On the rear deck of a firefighting robot stands a video radio, and the water cannon's cables sweep the deck just ahead of it. We need a guard that keeps the cables off the radio's front and shelters its connector from spray. The radio gives off 25 W, so air must reach it.

Datum: the cannon's pan axis on top of the deck; x left, y aft, in mm. The radio's case spans x = -253 to -83 and y = 422 to 502, and is 100 high. The connector, at x = -242, reaches 110. The deck has M6 threads at x = -255, -177.5 and -100, all at y = 385. Cables lie as far aft as y = 370. An antenna's foot begins at x = -350, and mast feet at y = 560.

Somebody will lean on its top edge: take 100 N. Sixty are wanted yearly.

One folded sheet can be foot, wall and roof together. I use 3 mm aluminium 5052-H32, laser-cut and bent twice with a 4 mm inside radius.

The foot reaches forward to y = 372, just behind the cables, and takes the three screws. The wall stands at y = 400, 19 mm ahead of the radio, and rises to 142 mm. It is weakest 60 mm below its top, where 80 mm of width less a 20 mm slot remains: a hand's 100 N, pushing level on the top edge, bends this with 6 Nm, which is 67 MPa. Pressing down on the roof's rear edge, 118.5 mm behind the middle of the wall, it bends this with 11.9 Nm, which is 132 MPa. The sheet yields at 160 MPa, so it holds.

The roof runs 120 mm aft, past the radio's rear face, and spans x = -345 to -220. So it covers the connector with 29 mm to spare and stays 5 mm off the antenna. To the left of it the wall steps down to between 70 and 52 mm, and at the right an ear reaches past the foot.

Ten slots of 20 × 3.5 mm let air through the wall. There is also one upright slot of 30 × 6.

The column at x = -254 ends 82 mm up, below the connector. Three more slots there, 96, 110 and 124 mm up, would stand in front of it. It is 14 mm wide, and the slot at 110 would overlap it by 5 mm, so spray from ahead would get through to it. Air still reaches the radio, which stands open behind and to the left.

The model, in FreeCAD:

```python
"""Radio guard. x and y run from the cannon's pan axis, as in the brief, but the top of the deck lies at z = 790."""

import FreeCAD as App
import Part
from FreeCAD import Vector

CLEAR = {3: 3.4, 4: 4.5, 5: 5.5, 6: 6.6, 8: 9, 10: 11, 12: 13.5, 16: 18}
RIM_Z = 774
RIM_T = 6
SEAL_GAP = 2
COVER_Z = RIM_Z + RIM_T + SEAL_GAP
DECK_T = 8
DECK = COVER_Z + DECK_T
GUARD_Y, GUARD_X, GUARD_TOP, GUARD_T, GUARD_SCREWS = 400, (-300, -75), 932, 3, [(x, 385) for x in (-255, -177.5, -100)]
GUARD_EAR, GUARD_STEP_X, GUARD_STEP_Z = 45, -220, (860, 842)
VENT_X, VENT_PITCH, VENT_RISE, VENT_L, VENT_W = -311, 57, 14, 20, 3.5
VENTS = [(VENT_X + VENT_PITCH * column, GUARD_TOP - 4 - VENT_RISE * row) for column, rows in enumerate((range(1, 3), range(4, 9), range(6, 9))) for row in rows]  # the middle column ends below the radio's connector


def prism(points, direction):
    return Part.Face(Part.makePolygon(points + points[:1])).extrude(direction)


def fillet_bends(shape, places, radius):
    """Rounds the edges along x that run through these places in y and z."""
    edges = [
        e for e in shape.Edges
        if e.BoundBox.XLength > 1
        and any(abs(e.CenterOfMass.y - y) < 0.01 and abs(e.CenterOfMass.z - z) < 0.01 for y, z in places)
    ]
    return shape.makeFillet(radius, edges)


def slot(x, z, length, width, rotation=0):
    """A slot through the upright sheet, with its overall length along x before it is turned."""
    r, h = width / 2, length / 2 - width / 2
    a, b = Vector(x - h, GUARD_Y, z + r), Vector(x + h, GUARD_Y, z + r)
    c, d = Vector(x + h, GUARD_Y, z - r), Vector(x - h, GUARD_Y, z - r)
    wire = Part.Wire([
        Part.LineSegment(a, b).toShape(),
        Part.Arc(b, Vector(x + h + r, GUARD_Y, z), c).toShape(),
        Part.LineSegment(c, d).toShape(),
        Part.Arc(d, Vector(x - h - r, GUARD_Y, z), a).toShape(),
    ])
    shape = Part.Face(wire).extrude(Vector(0, GUARD_T, 0))
    return shape.rotated(Vector(x, GUARD_Y, z), Vector(0, 1, 0), rotation)


def make_radio_guard():
    (left, right), tip = GUARD_X, GUARD_X[0] - GUARD_EAR
    section = [
        (GUARD_Y + 120, GUARD_TOP),
        (GUARD_Y, GUARD_TOP),
        (GUARD_Y, DECK + GUARD_T),
        (GUARD_Y - 28, DECK + GUARD_T),
        (GUARD_Y - 28, DECK),
        (GUARD_Y + GUARD_T, DECK),
        (GUARD_Y + GUARD_T, GUARD_TOP - GUARD_T),
        (GUARD_Y + 120, GUARD_TOP - GUARD_T),
    ]
    part = prism([Vector(tip, y, z) for y, z in section], Vector(right - tip, 0, 0))
    part = fillet_bends(part, [section[1], section[5]], 4 + GUARD_T)
    part = fillet_bends(part, [section[2], section[6]], 4)

    cuts = []
    for points in (
        [(tip, DECK), (left, DECK), (left, GUARD_TOP - 56), (tip, GUARD_TOP - 38)],
        [(GUARD_STEP_X, GUARD_STEP_Z[0]), (right, GUARD_STEP_Z[1]), (right, GUARD_TOP), (GUARD_STEP_X, GUARD_TOP)],
    ):
        cuts.append(prism([Vector(x, GUARD_Y - 30, z) for x, z in points], Vector(0, 150, 0)))
    for x, z in VENTS:
        cuts.append(slot(x, z, VENT_L, VENT_W))
    cuts.append(slot(left + 12, DECK + 52, 30, 6, rotation=90))
    for x, y in GUARD_SCREWS:
        cuts.append(Part.makeCylinder(CLEAR[6] / 2, GUARD_T, Vector(x, y, DECK)))
    for tool in cuts:
        part = part.cut(tool)
    return part


result = make_radio_guard()
Part.show(result)
```
